In a sifting drum, a soft mat forms the litter bed. Along the left half of the bed, from the middle of the rear wall to the front, its edge must be held and the gap to the drum's wall covered.

Datum: on the drum's axis, 3 mm behind its widest section, with level axes, the drum at rest; x to this side, y to the entry, z up. The drum's axis rises 13° toward the entry.
- Drum wall: 3 mm PP, inner radius 243 at the middle, about 233 in front; the rear half is nearly a ball.
- Mat: silicone, 2.5 thick. Its edge stands upright with its top at z = -122. The inner face is at x = 176 where the bed is widest, y = -15, and turns along the rear at y = -160.
- 2.9 mm screws through the drum's wall at z = -118: one in the rear, three along the side.
- Right rim: this one's mirror image, on the other half of the bed. The two meet at the rear wall at x = 0.
- A 10 kg cat may step on it. Litter must not lodge under it when the drum turns over.
- It goes in through a 400 mm mouth, and comes out again to renew the mat. Urine and washing.

Polypropylene resists urine and matches the drum, and the shape suits a two-part mould that opens up and down.

The visible face is a ledge 3 mm thick measured upright, about 2.7 across its slope. It slopes in facets from the drum's wall, which it meets at z = -94 in the front corner and as low as -103 in the rear corner, to the bed's edge at z = -119, so litter has no level shelf at the wall to rest on, but for a sliver 2 mm wide in the front corner.

At the bed's edge a lip hangs down to z = -128 in front of the mat. Behind the mat a skirt runs down to z = -146. The groove between them is 2.2 mm wide at its top and, with the mould's draft, 2.33 at the lip's foot, so the 2.5 mm mat is squeezed all along, by 0.3 mm at its edge and 0.17 at the lip's foot, and needs no fasteners of its own. The long skirt also backs the mat's upright edge below the lip. Only toward the front does it reach the curve up from the bed; at the middle of the rear that curve begins about 40 mm below the skirt.

Four ribs, 5.4 mm thick, stand under the ledge where the screws come through the drum's wall. They hold the rim and prop the ledge under a paw. Their pilot holes point in different directions, so they are drilled.

CAD program (FreeCAD, mm):

```python
"""Left rim. A sloped ledge. Its lip and its skirt grip the mat's edge between them; the two rims butt at the back wall."""

from math import acos, asin, atan, atan2, cos, degrees, radians, sin, sqrt, tan
import FreeCAD as App
import Part
from FreeCAD import Vector

DRAFT = 1
FINE_DRAFT = 0.6
SMALL = 2.9  # thread-forming screws
PILOT = {SMALL: 2.3}
TILT = 13
DRUM_R, BALL_R, BALL_S, CORNER_S, DRUM_BACK, HUB_PAD_R, DRUM_CORNER, DRUM_WALL = 246, 245.3, -32, -202, -214, 70, 20, 3
JOINT_S = 3
TRACK_R = 236
TRACK_S = 118
DRUM_FRONT = 156
FRONT_CORNER = 8
RIM_TOP, CREST_Z, RIM_LIP, RIM_BOTTOM, RIM_SCREW_Z = -94, -119, 9, -146, -118  # heights from the datum; RIM_LIP is the lip's length below CREST_Z
BED_X, BED_Y, BED_BACK, BED_SIDE_R, BED_CORNER_R = 174, -15, -158, 565, 42  # the opening of the rims: its half width, where it is widest, and its back
LEDGE_PLAN = [(0, -203), (135, -199), (173, -188), (199, -158), (233, -55), (221, 52), (203, 136), (171, 230)]  # the ledge's facets at RIM_TOP: back, corner, side, middle and front
RIM_T, RIM_WALL = 3, 2.4
MAT_T = 2.5
MAT_TOP = CREST_Z - RIM_T
MAT_SQUEEZE = 0.3
FIT = 0.05
LUG_T = 5.4
LUG_PILOT = 10.5
ROLLER_S = 128
LINING = DRUM_WALL + FIT  # inset from the drum's skin of what lies on its wall
X_AXIS, Z_AXIS = Vector(1, 0, 0), Vector(0, 0, 1)
ALONG_Y = App.Placement(Vector(), App.Rotation(Vector(0, 1, 1), 180))
LYING = App.Placement(Vector(), App.Rotation(X_AXIS, TILT)) * ALONG_Y


def slope(angle):
    return tan(radians(angle))


def polar(centre, radius, angle):
    return centre + Vector(radius * cos(radians(angle)), radius * sin(radians(angle)), 0)


def arc(centre, radius, start, end):
    return Part.Arc(*[polar(centre, radius, a) for a in (start, (start + end) / 2, end)]).toShape()


def drum_radius(s):
    """The drum's skin: a ball, two cones that meet at the weld, and the rollers' track."""
    ball_end = BALL_S - 5
    if s <= ball_end:
        return sqrt(BALL_R ** 2 - (s - BALL_S) ** 2)
    if s >= TRACK_S:
        return TRACK_R - (s - ROLLER_S) * slope(FINE_DRAFT)
    end = ball_end if s < JOINT_S else TRACK_S
    return DRUM_R + (drum_radius(end) - DRUM_R) * (s - JOINT_S) / (end - JOINT_S)


def back_wall(r):
    """The s of the drum's back wall."""
    return DRUM_BACK + (CORNER_S - DRUM_BACK) * (r - HUB_PAD_R) / (drum_radius(CORNER_S) - HUB_PAD_R)


def on_back(angle, r):
    """A place on the drum's back wall, z outward."""
    lean = degrees(atan(back_wall(r + 0.5) - back_wall(r - 0.5)))
    around = App.Placement(Vector(), App.Rotation(Z_AXIS, -angle))
    return around * App.Placement(Vector(0, r, back_wall(r)), App.Rotation(X_AXIS, lean + 180))


def rim_angle(r, s):
    """The angle at which the drum's circle (r, s) has the height of the rims' screws."""
    return degrees(acos((RIM_SCREW_Z - s * sin(radians(TILT))) / cos(radians(TILT)) / r))


def on_wall(radius, angle, s):
    """A place on a wall of revolution, z outward; the angle runs clockwise from the top, seen from the front."""
    lean = degrees(atan(radius(s + 0.5) - radius(s - 0.5)))
    around = App.Placement(Vector(), App.Rotation(Z_AXIS, -angle))
    return around * App.Placement(Vector(0, radius(s), s), App.Rotation(X_AXIS, -90 - lean))


RIM_SCREWS = [on_back(-rim_angle(120, back_wall(120)), 120)]
RIM_SCREWS += [on_wall(drum_radius, -rim_angle(drum_radius(s), s), s) for s in (-140, -25, 100)]


def block(width, length, z0, z1, at=(0, 0), draft=DRAFT):
    """A block that starts on its rectangle at z0 and narrows toward z1."""
    ends = []
    for z, less in ((z0, 0), (z1, abs(z1 - z0) * slope(draft))):
        x, y = width / 2 - less, length / 2 - less
        corners = [(-x, -y), (x, -y), (x, y), (-x, y), (-x, -y)]
        ends.append(Part.makePolygon([Vector(at[0] + u, at[1] + v, z) for u, v in corners]))
    return Part.makeLoft(ends, True, True)


def below(z):
    return Part.makeBox(900, 900, 900, Vector(-450, -450, z - 900))


def bore(d, depth):
    return Part.makeCylinder(d / 2, depth + 0.5, Vector(0, 0, -depth))


def drum_body(inset):
    """The drum's solid, its skin moved in by inset."""
    def skin_at(s):
        before = atan(drum_radius(s) - drum_radius(s - 1))
        after = atan(drum_radius(s + 1) - drum_radius(s))
        lean, reach = (before + after) / 2, inset / cos((before - after) / 2)
        return Vector(drum_radius(s) - reach * cos(lean), s + reach * sin(lean), 0)

    # the back corner's round touches the back wall and the ball
    lean = atan(back_wall(1) - back_wall(0))
    corner_reach = BALL_R - DRUM_CORNER
    rise = HUB_PAD_R * sin(lean) + (BALL_S - DRUM_BACK) * cos(lean) - DRUM_CORNER
    turn = degrees(lean - asin(rise / corner_reach))
    ball = Vector(0, BALL_S, 0)
    ball_end = degrees(asin(-5 / BALL_R))
    corner = polar(ball, corner_reach, turn)
    back_turn = degrees(lean) - 90

    front_s = DRUM_FRONT - FRONT_CORNER
    front = Vector(drum_radius(front_s) - FRONT_CORNER / cos(radians(FINE_DRAFT)), front_s, 0)

    edges = [
        arc(corner, DRUM_CORNER - inset, back_turn, turn),
        arc(ball, BALL_R - inset, turn, ball_end),
    ]
    edges += Part.makePolygon([
        polar(ball, BALL_R - inset, ball_end),
        skin_at(JOINT_S),
        skin_at(TRACK_S),
        polar(front, FRONT_CORNER - inset, FINE_DRAFT),
    ]).Edges
    edges.append(arc(front, FRONT_CORNER - inset, FINE_DRAFT, 90))
    edges += Part.makePolygon([
        polar(front, FRONT_CORNER - inset, 90),
        Vector(0, DRUM_FRONT - inset, 0),
        Vector(0, DRUM_BACK + inset, 0),
        Vector(HUB_PAD_R - inset * tan(lean / 2), DRUM_BACK + inset, 0),
        polar(corner, DRUM_CORNER - inset, back_turn),
    ]).Edges
    profile = Part.Face(Part.Wire(edges)).rotated(Vector(), X_AXIS, 90)
    return profile.revolve(Vector(), Z_AXIS, 360)


def bed(inset):
    """The drum's room as it lies, with its origin at the datum."""
    return drum_body(inset).transformed(LYING.toMatrix())


# centres of the opening's side and corner arcs, and the angle at which they meet
SIDE_CENTRE = Vector(BED_X - BED_SIDE_R, BED_Y, 0)
CORNER_TURN = degrees(asin((BED_BACK + BED_CORNER_R - BED_Y) / (BED_SIDE_R - BED_CORNER_R)))
CORNER_CENTRE = polar(SIDE_CENTRE, BED_SIDE_R - BED_CORNER_R, CORNER_TURN)


def bed_plan(grow, z):
    """The left rim's part of the opening from above, its outline moved out by grow."""
    front_turn = 27  # ends the side in front of the drum
    front = polar(SIDE_CENTRE, BED_SIDE_R + grow, front_turn)
    edges = [
        arc(CORNER_CENTRE, BED_CORNER_R + grow, -90, CORNER_TURN),
        arc(SIDE_CENTRE, BED_SIDE_R + grow, CORNER_TURN, front_turn),
    ]
    edges += Part.makePolygon([
        front,
        Vector(-50, front.y, 0),
        Vector(-50, BED_BACK - grow, 0),
        polar(CORNER_CENTRE, BED_CORNER_R + grow, -90),
    ]).Edges
    return Part.Wire(edges).translated(Vector(0, 0, z))


def bed_wall(grow, draft=FINE_DRAFT):
    """The room within the rims, its skin moved out by grow at the mat's edge; with a positive draft it narrows downward."""
    high, low = 30, -130
    return Part.makeLoft([bed_plan(grow + h * slope(draft), MAT_TOP + h) for h in (low, high)], True, True)


def ledge_room():
    """The room over the left rim's ledge, which falls in facets from the drum's wall to the bed."""
    side = lambda y: (BED_X - BED_SIDE_R + sqrt((BED_SIDE_R - 4) ** 2 - (y - BED_Y) ** 2), y)
    corner = [polar(CORNER_CENTRE, BED_CORNER_R - 4, a) for a in (-90, (CORNER_TURN - 90) / 2, CORNER_TURN)]
    turn = [(p.x, p.y) for p in corner]
    crest = [(0, turn[0][1]), *turn, *[side(y + 8) for _, y in LEDGE_PLAN[4:]]]
    outlines = []
    for z, plan in ((CREST_Z - 2, crest), (RIM_TOP, LEDGE_PLAN)):
        back, *points = [Vector(x, y, z) for x, y in plan]
        edges = [Part.Arc(*points[:3]).toShape(), Part.Arc(*points[2:5]).toShape()]
        edges += Part.makePolygon([*points[4:], Vector(-40, points[-1].y, z), Vector(-40, back.y, z), points[0]]).Edges
        outlines.append(Part.Wire(edges))
    return Part.makeLoft(outlines, True, True)


def rim_lug(screw):
    """A rib under the ledge into which a screw bites through the drum's wall."""
    start, end = ((LYING * screw).multVec(Vector(0, 0, -depth)) for depth in (DRUM_WALL, LUG_PILOT))
    way = end - start
    place = App.Placement(Vector(start.x, start.y, 0), App.Rotation(Z_AXIS, degrees(atan2(way.y, way.x))))
    lug = block(24, LUG_T, RIM_SCREW_Z - 4, RIM_TOP, (-2, 0), draft=-FINE_DRAFT)
    return lug.transformed(place.toMatrix())


groove = RIM_WALL + MAT_T - MAT_SQUEEZE
room = ledge_room()
under = room.translated(Vector(0, 0, -RIM_T))

rim = bed_wall(groove + RIM_WALL).cut(below(RIM_BOTTOM))  # the skirt stands behind the mat
lip = bed_wall(RIM_WALL).cut(below(CREST_Z - RIM_LIP))
rim = rim.cut(bed_wall(groove, -FINE_DRAFT).common(below(MAT_TOP + 0.2)).cut(lip))
rim = rim.multiFuse([rim_lug(screw) for screw in RIM_SCREWS]).removeSplitter()
rim = rim.common(below(RIM_TOP - RIM_T))
top = Part.makeBox(900, 900, RIM_T, Vector(-450, -450, RIM_TOP - RIM_T))
rim = rim.multiFuse([under, top]).removeSplitter()
rim = rim.cut(room).cut(bed_wall(0, DRAFT))
rim = rim.common(bed(LINING).common(block(300, 600, RIM_TOP, RIM_BOTTOM - 1, (150.1, 0), draft=FINE_DRAFT)))
for screw in RIM_SCREWS:
    rim = rim.cut(bore(PILOT[SMALL], LUG_PILOT).transformed((LYING * screw).toMatrix()))

result = rim.removeSplitter()
Part.show(result)
```
